- Two of these carry the tray table of an egg printer from a sliding plate under the deck, through slots in the deck.
- Datum for one side: x outward from midway between the two risers, y along the travel from the plate's middle, z up from the plate's top.
- Sliding plate: 3.4 mm holes at x = 90, y = -39, 0 and 39, reached from below.
- Table: underside at z = 44, with countersunk M3 holes at the same x and y, reached from above.
- Deck: z = 35 to 36.5, with cross bars under it down to z = 33. Its slot runs from x = 94 to 100; between the bars, at least 49 mm stay free each way from y = 0 at both ends of travel. The deck between the two slots is a separate strip, fitted after the risers.
- Bearing blocks stand beyond x = 105.
- Load: 40 N down on one riser at worst, and 25 N along y if the drive stalls.
- Egg, water and sanitiser run down it.
- 600 a year.

Only a thin wall can pass a 6 mm slot, yet both ends need room for screws. A channel answers both: the web passes the deck and the flanges turn inward under the table and onto the plate.

I fold it from 2 mm stainless sheet, 92 mm long and 44 mm high. The web stands at x = 96 to 98, with 2 mm of air on each side in the slot. The flanges reach 15 mm from the outer face, enough to surround screws 8 mm in.

The load sits 7 mm from the web's middle: 40 x 7 / (92 x 2² / 6) = 5 MPa, so stiffness and handling set the sheet, not strength.

Clinch nuts in both flanges let the screws go in from above and below, as nobody can hold a nut inside. Their holes end only 1.9 mm from the bend and would be pulled oval by folding, so they are drilled afterwards.

CAD program (OpenSCAD, mm):

```openscad
// Riser. A channel that stands on the sliding plate and reaches up through a slot of the deck.
//
// Here x = 0 is the web's outer face, which is x = 98 in the brief; y and z are as in the brief.

$fn = 96;
eps = 0.01;

SHEET = 1.5;  // stainless sheet; each is bent on an inside radius of its own thickness
THICK = 2;
CLINCH_HOLE = 4.2;  // M3
DECK = 78;
UNDER_DECK = DECK - SHEET;
SUPPORT_RISE = 20;
SUPPORT_TOP = UNDER_DECK - THICK;
ROD_Z = SUPPORT_TOP - SUPPORT_RISE;
BUSHING_RISE = 13;
CARRIER_TOP = ROD_Z - BUSHING_RISE;
TABLE_TOP = 87;
TABLE_SCREW_HALF = 90;
TABLE_SCREW_YS = [-39, 0, 39];
RISER_LENGTH = 92;
RISER_FLANGE = 15;
RISER_OUTSIDE = 98;
RISER_HEIGHT = TABLE_TOP - SHEET - CARRIER_TOP;
FLANGE_CORNER = 2;

half = RISER_LENGTH / 2;
r = 2 * THICK;  // outside radius of the bends

// The area between the bend centres, running out past the flanges' edges.
module core() {
    translate([-2 * RISER_FLANGE, r])
        square([2 * RISER_FLANGE - r, RISER_HEIGHT - 2 * r]);
}

// Web, bends and flanges, with x across and z up; the flanges are overlong.
module section() {
    difference() {
        offset(r = r) core();
        offset(r = THICK) core();
    }
}

// The riser from above, with the flanges' free corners rounded.
module plan() {
    hull() {
        for (s = [-1, 1])
            translate([-RISER_FLANGE + FLANGE_CORNER, s * (half - FLANGE_CORNER)])
                circle(FLANGE_CORNER);
        translate([-r, -half])
            square([r + eps, RISER_LENGTH]);
    }
}

module riser() {
    difference() {
        intersection() {
            rotate([90, 0, 0])
                linear_extrude(RISER_LENGTH + 2, center = true)
                    section();
            translate([0, 0, -eps])
                linear_extrude(RISER_HEIGHT + 2 * eps)
                    plan();
        }
        // clinch holes through both flanges
        for (y = TABLE_SCREW_YS)
            translate([TABLE_SCREW_HALF - RISER_OUTSIDE, y, -eps])
                cylinder(d = CLINCH_HOLE, h = RISER_HEIGHT + 2 * eps);
    }
}

riser();
```
